The deck is the upper shell of a solar pool skimmer that floats on two pontoons. Datum: x from the centre line, y forward from midships, z up from the keels, in mm.

- Rests on the pontoons' rims at z 102. Fixing points: (±188, −204), (±191, −42) and (±194, 62) at z 146; (±168, 258) at z 102.
- Carries two glass-fibre solar panels, 3 thick, from x 33.5 to 162.5 on each side, 373 long inboard and 356 outboard, starting near y −139. Rain must run off.
- Carries a control unit, 242 x 114, centred on y −197, z 155 and tilted 13.5°. Twelve M3 screws hold it.
- Clears four wheels, 65 across and 20 high: axes (±212, 246) from z 129, and (±193.5, −248) from z 109. The wheels must stand proud. The front spindles, 6 across, end at z 157.5; the rear ones turn in bushes in the deck, whose 7.5 seats start at z 131.3.
- Carries a window on the centre strip, from y −50 to 197, 47 wide aft and 28 forward, and a lens at each corner; underneath, it holds leads 2.6 across and four plug pairs of 7 x 8.1.
- Lifted by hand at bow or stern with up to 78 N.
- 0 to 54 °C, full sun, pool water.
- 10,000 a year.

Sun and pool water point to ASA. One injection moulding with a 3 mm wall gives the skin, bosses and ribs together; slides form the two front wheel slots, which the main draw cannot reach. The ten slots that keep the leads are still wrong for that draw: in the model below they are still 2.2 mm wide at the throat and 2.6 mm above it, so the core would tear their edges. Before the mould is made they must become 2.2 mm wide all the way up, which still pinches the soft 2.6 mm jacket.

The panel beds fall 4.7° toward the bow and 3.4° toward the centre strip, so rain runs off forward. From 23 °C down to 0 °C the deck shrinks about 0.6 mm more than a 373 mm panel, (9 − 1.5) x 10⁻⁵ x 373 x 23. I leave 1.4 mm in all at the panel's two ends. Four tabs hold its outer edge, and four holes inboard take clips.

Bosses of 8.6 mm with 3.3 mm pilots take thread-forming screws from below, so none of these shows. Ribs are 1.3 mm at the tip, to limit sink marks in the skin. Draft thickens the tallest rib to 2.4 mm at its root, and the screw bosses' walls to about 3.2 mm. The usual limit is about 60% of the skin, here 1.8 mm, so visible marks must still be expected on the centre strip and the shoulders. A boss above each front wheel catches the spindle's top in a knock. A lip 160 mm wide at the bow and a notch 100 mm wide at the stern give the hands a hold.

The part in build123d (millimetres):

```python
"""Deck."""

import functools
import math
from build123d import *

SEAM = 102                                  # deck meets pontoons
SIDE_X, SIDE_FLARE = 223.5, 0.04            # half beam at the seam amidships, and its growth toward the bow
STERN_Y, BOW_Y = -268.5, 270
STERN_R, BOW_R = 12, 23
CREASE_Z, LOW_LEAN, HIGH_LEAN = 125, 3, 9
ARCH = [(-290, 131), (-266, 147), (-230, 165), (-200, 174.5), (-170, 181), (-135, 184.5), (-85, 185.5), (0, 182), (100, 175), (200, 166), (290, 157)]  # shoulder top: y, z
SLOPE = [(-290, 141, 0.66), (-200, 123, 0.66), (-133, 118.5, 0.66), (0, 131, 0.56), (120, 139.5, 0.55), (222, 146.5, 0.57), (290, 153, 0.58)]  # shoulder's inner face: y, x at the seam, lean
SHOULDER_R, BLEND_R, STERN_EDGE_R = 6.5, 6, 4.5
SHOULDER_ENDS_R = (20, 9)                   # inner corners of a shoulder, fore and aft
STRIP_X, STRIP_Z, DECK_FALL, DECK_VEE = 33, 157.7, 0.082, 0.06  # centre strip, and the planes of the panels
STATIONS = [(STRIP_X, -145, 142.2, 240, 267, 114.5), (185, -139.5, 146, 227.5, 254, 125.5)]  # x; ridge y; stern z; bevel's top y; its foot y, z
STERN_EDGE_Y, STERN_LEAN = -254, 6
STERN_WALL = [(72, -265.5, 6), (92, -257.5, 6), (200, -257.5)]
HAND_NOTCH, HAND_LIP = (62, 50, 112), (85, 80, 96)  # half width at the seam, half width at the edge, z of the edge
DECK_WALL, RIB = 3, 1.3
WHEEL_H = 20
FRONT_WHEEL, REAR_WHEEL = (212, 246, 129), (193.5, -248, 109)  # axis, underside
REAR_NOTCH = (162, -218, 131)               # inner x, fore y, top
FRONT_SLOT = (175.5, 213, 236)              # inner x, aft y outboard, aft y inboard
SLOT_PLAY = 1.2
REAR_LENS = (171.5, 177, -232.5, 131, 139)  # inner x below and above, end y, bottom, top
FRONT_LENS = (191, 195, 228, SEAM, 111)
FRONT_LAMP = (221, 256.5)
PANEL = [(33.5, -139), (162.5, -133), (161.5, 222.5), (33.5, 234)]
PANEL_T, PANEL_GAPS = 3, (0.3, 0.45, 1.1, 0.45)  # aft, outboard, fore, inboard: the deck shrinks round the panel in the cold
TAB_YS, OUTER_TAB_YS = [-91.5 + 91.5 * k for k in range(4)], [-95 + 90.5 * k for k in range(4)]
TAB_W, CLIP_X, CLIP_STEM = 7, 29.5, 3.5
PANEL_OPENINGS, OPENING_XS = [(-122, -68), (-48, 52), (72, 208)], (48, 146)
WINDOW_YS, WINDOW_HALF, WINDOW_LAP, COLLAR = (-50, 197), (23.5, 14), 2.5, 13
COVER_Y, COVER_Z, COVER_TILT = -197, 155, 13.5
COVER = [(52, -59.5, 6), (68, -53.5, 6), (121, -53.5, 3), (93, 54, 3)]
COVER_SCREWS = [(0, -150.5), (0, -248.5)] + [(s * x, y) for x, y in ((28.5, -150.5), (87, -152), (102, -197), (111, -242.5), (36.5, -248.5)) for s in (-1, 1)]
WELL = (76, 34.5, -19)
LEAD_D = 2.6
LINK = (7, 8.1)
LINK_RIB_Y = -128
PANEL_LINK, MOTOR_LINKS = (106, 156), {1: (138, 143), -1: (134, 156)}  # x, z
TOWERS = [(188, -204), (191, -42), (194, 62)]
TOWER_TOP = 144
LEDGE_SCREW = (168, 258)
HULL_BOSS = 8.6
RIB_FOOT, LEAD_XS, LEAD_Z, LEAD_THROAT = 149, (173, 178), 153, 2.2
LID_WALL = 2
HOOD_TOP = 122
HOLD_DOWN_Y = 185
CAP_TOP = TOWER_TOP + LID_WALL
BAFFLE_Y = -55
END_PLAY = 0.8
LAND = 7
SPINDLE_BUSH = (5, 7.5, 10.5, 1.2, 7.7)
SNUBBER_D = 7
REAR_SPINDLE_Z = REAR_WHEEL[2] - 1
REAR_SPINDLE_L = WHEEL_H + 1.3
LARGE_PILOT = 3.3
COVER_PLANE = Plane((0, COVER_Y, COVER_Z), (1, 0, 0), (0, -math.sin(math.radians(COVER_TILT)), math.cos(math.radians(COVER_TILT))))
WINDOW_PLANE = Plane((0, 0, STRIP_Z), (1, 0, 0), (0, DECK_FALL, 1))


def tan(degrees):
    return math.tan(math.radians(degrees))


def level(z):
    return Plane.XY.offset(z)


def side_x(y):
    return SIDE_X + SIDE_FLARE * y


def panel_z(x, y):
    return STRIP_Z - DECK_FALL * y + DECK_VEE * max(abs(x) - STRIP_X, 0)


def seat_z(y):
    return COVER_Z + tan(COVER_TILT) * (y - COVER_Y)


def rounded(corners, plane=Plane.XY):
    """A closed wire through corners (u, v) or (u, v, radius)."""
    points, runs, edges = [Vector(*c[:2]) for c in corners], [], []
    for k, (p, c) in enumerate(zip(points, corners)):
        run = [p]
        if len(c) > 2 and c[2]:
            a, b = (points[k - 1] - p).normalized(), (points[(k + 1) % len(points)] - p).normalized()
            half = math.radians(a.get_angle(b)) / 2
            run = [p + a * (c[2] / math.tan(half)), p + (a + b).normalized() * (c[2] / math.sin(half) - c[2]), p + b * (c[2] / math.tan(half))]
        runs.append([plane.from_local_coords(q) for q in run])
    for run, following in zip(runs, runs[1:] + runs[:1]):
        if len(run) == 3:
            edges.append(Edge.make_three_point_arc(*run))
        edges.append(Edge.make_line(run[-1], following[0]))
    return Wire(edges)


def outline(corners, plane=Plane.XY):
    return Face(rounded(corners, plane))


def inset(corners, by):
    """Counter-clockwise corners moved inward by one distance, or by one for each side."""
    by, moved = by if isinstance(by, list) else [by] * len(corners), []
    for k, c in enumerate(corners):
        p = Vector(*c[:2])
        a, b = (p - Vector(*corners[k - 1][:2])).normalized(), (Vector(*corners[(k + 1) % len(corners)][:2]) - p).normalized()
        turn = a.cross(b).Z
        q = p + (b * by[k - 1] - a * by[k]) / turn
        radius = max(c[2] - math.copysign(1, turn) * (by[k] + by[k - 1]) / 2, 0.3) if len(c) > 2 and c[2] else 0
        moved.append((q.X, q.Y, radius))
    return moved


def rect(u0, u1, v0, v1, radius=0):
    return [(u0, v0, radius), (u1, v0, radius), (u1, v1, radius), (u0, v1, radius)]


def symmetric(half):
    return half + [(-c[0], *c[1:]) for c in half[::-1]]


def tapered(section, way, draft):
    """A prism that narrows along its way by the draft angle."""
    prism, neutral = Solid.extrude(section, way), Plane(section.center(), z_dir=way)
    return prism.draft([face for face in prism.faces() if abs(face.normal_at().dot(neutral.z_dir)) < 0.5], neutral, draft) if draft else prism


def drafted(corners, start, end, draft=0, plane=Plane.XY):
    """A prism that has the outline at start."""
    return tapered(outline(corners, plane.offset(start)), plane.z_dir * (end - start), draft)


def post(at, d, start, end, draft=0, plane=Plane.XY):
    """A round boss or hole that has the diameter d at start, and narrows toward end."""
    base, height = Plane(plane.from_local_coords((*at[:2], start)), plane.x_dir, plane.z_dir * math.copysign(1, end - start)), abs(end - start)
    return Solid.make_cone(d / 2, d / 2 - tan(draft) * height, height, base) if draft else Solid.make_cylinder(d / 2, height, base)


def rib(a, b, tip, root):
    """A rib from a to b, thickening from its tip to its root."""
    along = Vector(*b) - Vector(*a)
    return drafted(rect(0, along.length, -RIB / 2, RIB / 2), tip, root, -0.55, Plane(a, along, (0, 0, 1)))


def polar(radius, degrees, z=0):
    return Vector(radius * math.cos(math.radians(degrees)), radius * math.sin(math.radians(degrees)), z)


def both(*solids):
    return [copy for s in solids for copy in (s, s.mirror(Plane.YZ))]


def largest(shape):
    return max(shape.solids(), key=lambda s: s.volume)


def hull_plan(z, t):
    """The starboard shoulder's outline at height z, t inside the skin."""
    lean = tan(LOW_LEAN) * (min(z, CREASE_Z) - SEAM) + tan(HIGH_LEAN) * max(z - CREASE_Z, 0) + t
    aft, fore = STERN_Y + tan(HIGH_LEAN) * (z - SEAM) + t, BOW_Y - lean
    return [(100, aft), (side_x(aft) - lean, aft, STERN_R - t), (side_x(fore) - lean, fore, BOW_R - t), (100, fore)]


def shoulder(t):
    """The starboard shoulder, t inside the skin: leaning sides, arched top, sloping inner face, rounded all over."""
    prism = Solid.make_loft([rounded(hull_plan(z, t), level(z)) for z in (80 - t, CREASE_Z, 200)], ruled=True)
    near = [(ARCH[max(k - 1, 0)], ARCH[min(k + 1, len(ARCH) - 1)]) for k in range(len(ARCH))]
    arch = [(90, y, z - t * math.hypot(1, (b[1] - a[1]) / (b[0] - a[0]))) for (y, z), (a, b) in zip(ARCH, near)]
    above = Wire([Edge.make_spline(arch), *Wire.make_polygon([arch[-1], (90, 290, 210), (90, -290, 210), arch[0]], close=False).edges()])
    inboard = []
    for z in (70, 205):
        line = [(x + lean * (z - SEAM) + t * math.hypot(1, lean), y, z) for y, x, lean in SLOPE]
        inboard.append(Wire([Edge.make_spline(line, parameters=[p[1] + 290 for p in line]), *Wire.make_polygon([line[-1], (80, 290, z), (80, -290, z), line[0]], close=False).edges()]))
    body = largest(prism.cut(Solid.extrude(Face(above), (160, 0, 0))).cut(Solid.make_loft(inboard, ruled=True)))
    for end, radius in zip((1, -1), SHOULDER_ENDS_R):
        body = body.fillet(radius - t, [e for e in body.edges() if end * (box := e.bounding_box()).center().Y > 245 and box.max.X < 195 and box.size.Z > 20])
    return body.fillet(SHOULDER_R - t, body.faces().filter_by(GeomType.EXTRUSION).sort_by(SortBy.AREA)[-1].edges())


def middle_deck(t):
    """The deck between the shoulders, t inside the skin: stern slope, panel planes, bow bevel, and the stern wall with its bulge."""
    sections, low = [], 85 - t
    for x, ridge, stern, brow, nose, chin in [(-x, *row) for x, *row in STATIONS[::-1]] + STATIONS:
        fall = (panel_z(x, ridge) - stern) / (ridge - STERN_EDGE_Y)
        corners = [(-280, low), (nose + tan(5) * (chin - low), low), (nose, chin, 6), (brow, panel_z(x, brow), 8), (ridge, panel_z(x, ridge), 25), (-280, stern - fall * (STERN_EDGE_Y + 280))]
        sections.append(rounded(inset(corners, [0, t, t, t, t, 0]), Plane.YZ.offset(x)))
    plan = inset(symmetric(STERN_WALL + [(200, 300)]), t)
    stern_wall = Solid.make_loft([rounded([(x, y + tan(STERN_LEAN) * (z - SEAM), r) for x, y, r in plan], level(z)) for z in (70, 200)], ruled=True)
    body = largest(Solid.make_loft(sections, ruled=True) & stern_wall)
    return body.fillet(STERN_EDGE_R - t, [e for e in body.edges() if (box := e.bounding_box()).max.Y < -240 and box.min.Z > 130])


def on_panel(corners, lift):
    """Corners in plan, laid in the starboard panel's plane."""
    return Wire.make_polygon([(x, y, STRIP_Z - DECK_FALL * y + DECK_VEE * (x - STRIP_X) + lift) for x, y, *_ in corners])


@functools.cache
def deck_body(t):
    """The whole deck as a solid, t inside the skin, with the recesses of the panels and the cover."""
    shoulders, middle = both(shoulder(t)), middle_deck(t)
    body = largest(middle.fuse(*shoulders))
    if not t:
        valley = [e for e in body.edges() if 120 < abs((p := e @ 0.5).X) < 184 and p.Z > 86 and middle.shell().distance_to(p) < 0.01 and shoulders[p.X < 0].shell().distance_to(p) < 0.01]
        body = body.fillet(BLEND_R, valley)
    recess = Solid.make_loft([on_panel(inset(PANEL, [-gap - draft - t for gap in PANEL_GAPS]), lift) for draft, lift in ((0, -PANEL_T - 0.1 - t), (0.3, 4))], ruled=True)
    seat = [rounded(inset(symmetric(COVER), -gap - t), COVER_PLANE).translate((0, 0, z)) for gap, z in ((0.3, -t), (0.9, 9))]
    return largest(body.cut(*both(recess), Solid.make_loft(seat, ruled=True)))


def below_rim():
    """All that lies under the deck's lower edge, with the hand notch aft and the hand lip forward."""
    ends = []
    for (wide, narrow, z), y in ((HAND_NOTCH, -400), (HAND_LIP, 0)):
        ends.append(drafted(symmetric([(330, 40), (330, SEAM), (wide, SEAM, 3), (narrow, z, 3)]), -y, -y - 400, 0, Plane.XZ))
    return largest(ends[0].fuse(ends[1]))


def corner_notches():
    """Starboard: the rear wheel's notch, and the notches of both lenses."""
    x, y, top = REAR_NOTCH
    notches = [drafted(rect(x, 270, -300, y), top, 90, -3)]
    for (x_low, x_high, y, low, high), way in ((REAR_LENS, -1), (FRONT_LENS, 1)):
        step = (x_high - x_low) / (high - low)
        sections = [rounded(rect(x_high - step * drop, 265, *sorted((y - way * drop / 15, way * 300))), level(high - drop)) for drop in (0, high - low + 2)]
        notches.append(Solid.make_loft(sections, ruled=True))
    return notches


def front_slot():
    """Starboard: the front wheel's slot, widening forward."""
    x, outer_y, inner_y = FRONT_SLOT
    plan = drafted([(x, inner_y, 3), (190, outer_y), (260, outer_y), (260, 400), (x - 14, 400)], 100, 180)
    low, high = FRONT_WHEEL[2] - SLOT_PLAY, FRONT_WHEEL[2] + WHEEL_H + SLOT_PLAY
    return largest(plan & drafted(rect(140, 280, low, high), -outer_y + 1, -401, -0.55, Plane.XZ))


def panel_tabs():
    """Starboard: the tabs over the panel's outer edge, and the windows that free their undersides."""
    x = PANEL[1][0]
    tabs = [Solid.make_loft([on_panel(rect(x - 3 + g, x + 3.5 - g, y - TAB_W / 2 + g, y + TAB_W / 2 - g), lift) for g, lift in ((0, -1), (0.3, 1.5))], ruled=True) for y in OUTER_TAB_YS]
    windows = [Solid.make_loft([on_panel(rect(x - 3.3 - g, x + 0.7 + g / 4, y - TAB_W / 2 - 0.3 - g, y + TAB_W / 2 + 0.3 + g), lift) for g, lift in ((0.5, -8), (0, 0.05))], ruled=True) for y in OUTER_TAB_YS]
    return tabs, windows


def window_plan(by=0):
    return inset(symmetric([(WINDOW_HALF[0], WINDOW_YS[0], 9), (WINDOW_HALF[1], WINDOW_YS[1], 9)]), by)


def window_shaft(by, depth, draft):
    """The window's outline taken straight down from the deck."""
    return Solid.make_loft([rounded(window_plan(by + tan(draft) * drop), WINDOW_PLANE).translate((0, 0, -drop)) for drop in (-0.5, depth)], ruled=True)


def boss(at, d, bore, bottom, grip, *ribs):
    """A boss that hangs from the deck; its bore is parallel where it grips, and runs on up to the wall."""
    top = bottom + 45
    return post(at, d, bottom, top, -0.55).fuse(*ribs).cut(post(at, bore, bottom, bottom + grip), post(at, bore, bottom + grip, top, 0.7))


def link_places():
    """The plug pairs of both panels and both motors: x, y, z of their middles."""
    return [(s * PANEL_LINK[0], LINK_RIB_Y, PANEL_LINK[1]) for s in (1, -1)] + [(s * x, TOWERS[2][1] if s > 0 else LINK_RIB_Y, z) for s, (x, z) in MOTOR_LINKS.items()]


def link_fork(x, y, z):
    """The slots in a rib that leave two springy jaws to pinch a plug pair."""
    half, mouth, top = LINK[0] / 2 - 0.04, z - LINK[1] / 2 - 2, z + LINK[1] / 2
    slots = [symmetric([(half + 1, mouth), (half, mouth + 2), (half, top)])] + [[(s * (half + u), v) for u, v in ((1.5, mouth), (3.3, mouth), (3.1, top), (1.7, top))] for s in (-1, 1)]
    return [drafted([(x + u, v) for u, v in slot], -y - 3, -y + 3, 0, Plane.XZ) for slot in slots]


def lead_fork(x, y, z, foot):
    """The slot in a rib that keeps a lead: its jacket squeezes through the throat, and cannot drop out."""
    half = LEAD_D / 2
    slot = symmetric([(half + 0.5, foot - 1), (LEAD_THROAT / 2, z - half), (half, z - 0.5), (half, z + half + 0.2)])
    return drafted([(x + u, v) for u, v in slot], -y - 3, -y + 3, 0, Plane.XZ)


@functools.cache
def make_deck():
    front_boss, rear_boss = FRONT_WHEEL[2] + WHEEL_H + END_PLAY, REAR_SPINDLE_Z + REAR_SPINDLE_L + END_PLAY + SPINDLE_BUSH[3]
    under = [boss(at, HULL_BOSS, LARGE_PILOT, CAP_TOP, 14, rib((at[0] if k == 0 else 164, at[1]), (235, at[1]), RIB_FOOT, 190)) for k, at in enumerate(TOWERS)]
    braces = [rib(REAR_WHEEL[:2], tuple(Vector(REAR_WHEEL[:2]) + polar(24, a)), REAR_LENS[4] + 4, 175) for a in (0, 125, 180, 270)]
    under += [boss(LEDGE_SCREW, HULL_BOSS, LARGE_PILOT, SEAM, 14), boss(FRONT_WHEEL, 11, SNUBBER_D, front_boss, LAND), boss(REAR_WHEEL, 11, SPINDLE_BUSH[1], rear_boss, LAND, *braces)]
    under += [post((CLIP_X, y), 7, panel_z(0, y) - 9, panel_z(0, y), -1) for y in TAB_YS]
    under += [rib((166, HOLD_DOWN_Y), (235, HOLD_DOWN_Y), HOOD_TOP + 0.1, 180), rib((96, LINK_RIB_Y), (144, LINK_RIB_Y), PANEL_LINK[1] - 5, 180)]
    under = both(*under) + [rib((-150, BAFFLE_Y), (150, BAFFLE_Y), SEAM + 0.5, 180)] + both(rib((24, TOWERS[2][1]), (168, TOWERS[2][1]), MOTOR_LINKS[1][1] - 5, 170))
    under += [post((x, y), 7.6, seat_z(y) - 9, seat_z(y), -1) for x, y in COVER_SCREWS] + [window_shaft(WINDOW_LAP - 2.2, COLLAR, 0.7)]
    tabs, tab_windows = panel_tabs()
    holes = [post((CLIP_X, y), CLIP_STEM, 120, 180) for y in TAB_YS]
    holes += [lead_fork(x, at[1], LEAD_Z, RIB_FOOT) for x in LEAD_XS for at in TOWERS[1:]] + [lead_fork(FRONT_LAMP[0], HOLD_DOWN_Y, HOOD_TOP + 4, HOOD_TOP)]
    holes += [drafted(rect(*OPENING_XS, *ys, 8), 125, 185) for ys in PANEL_OPENINGS]
    holes += [post(REAR_WHEEL, SPINDLE_BUSH[1] + 0.7, rear_boss, rear_boss + 0.6, 30)]
    holes = both(*holes, *tab_windows) + [slot for at in link_places() for slot in link_fork(*at)] + [post((x, y), 4, seat_z(y) + 3, seat_z(y) - 7.4) for x, y in COVER_SCREWS]  # M3 heat-set inserts
    holes += [window_shaft(WINDOW_LAP, COLLAR + 2, -0.7), Solid.extrude(outline(rect(-WELL[0] - 5, WELL[0] + 5, -WELL[1] - 3, WELL[1] + 4, 7), COVER_PLANE).translate((0, 0, 1)), (0, 0, -6))]
    with BuildPart() as deck:
        add([deck_body(0), *both(*tabs)])
        add(deck_body(DECK_WALL).cut(*under), mode=Mode.SUBTRACT)
        add(below_rim(), mode=Mode.SUBTRACT)
        add(both(*(notch.cut(post(REAR_WHEEL, 14, rear_boss - 0.1, 150)) for notch in corner_notches()), front_slot().cut(post(FRONT_WHEEL, 14, front_boss - 0.1, 160))), mode=Mode.SUBTRACT)
        add(holes, mode=Mode.SUBTRACT)
    return deck.part


result = make_deck()
```
